Design the plate of a loose lid for a 57 L paint tank that rides on a robot.

- The tank's flat top has a filling opening of 240 × 230 mm with 30 mm corner radii.
- A rubber seal is glued under the lid. It plugs the opening and lies on the tank's top 10 mm past the edge all round.
- A bow handle of 8 mm rod stands at the middle, with its feet 120 mm apart.
- Fittings on the tank's top begin 22 mm from the opening.
- A pump draws up to 3.7 L/min while the lid is on.
- The operator lifts it with one hand, often in wet gloves, and rinses it with water.
- Water-based paint and filler.
- One per machine, 150 a year.

The lid is lifted and rinsed at every fill, so it is one flat 1.5 mm sheet of stainless 304 with no folds to trap paint. The handle is welded on. At about 0.9 kg with handle and seal it stays put by its own weight and the plug of the seal, and needs no catches.

It laps the opening by 12 mm all round, giving 264 × 254 mm with 42 mm corners. That covers the seal's 10 mm land with 2 mm to spare and stays 10 mm clear of the nearest fitting.

A sealed lid would let the pump pull a vacuum in the tank. A 4 mm hole in the middle lets air in: 3.7 L/min through 12.6 mm² is 4.9 m/s, which costs only some tens of pascals. Between the handle's feet the hole is shielded from the hand and easy to see when it clogs.

The model, in OpenSCAD:

```openscad
// Barrel lid, drawn in its place on the tank: x = y = 0 is the tank's middle, 35 mm from the lid's own, and z = 0 is the ground under the robot.

$fn = 96;

SKIN = 1.5;
BARREL_Z = [416, 991];
FILLER = [-155, 85, -115, 115];  // x0, x1, y0, y1
FILLER_R = 30;
LID_LAP = 12;
LID_SEAL = 2;
BREATHER = 4;
eps = 0.2;

// A rectangle from x0 to x1 and y0 to y1, with corner radius r
module window(x0, x1, y0, y1, r) {
    offset(r)
        translate([x0 + r, y0 + r])
            square([x1 - x0 - 2 * r, y1 - y0 - 2 * r]);
}

translate([0, 0, BARREL_Z[1] + LID_SEAL])
    difference() {
        linear_extrude(SKIN)
            window(FILLER[0] - LID_LAP, FILLER[1] + LID_LAP,
                   FILLER[2] - LID_LAP, FILLER[3] + LID_LAP,
                   FILLER_R + LID_LAP);

        // Breather
        translate([(FILLER[0] + FILLER[1]) / 2, 0, -eps])
            cylinder(d = BREATHER, h = SKIN + 2 * eps);
    }
```
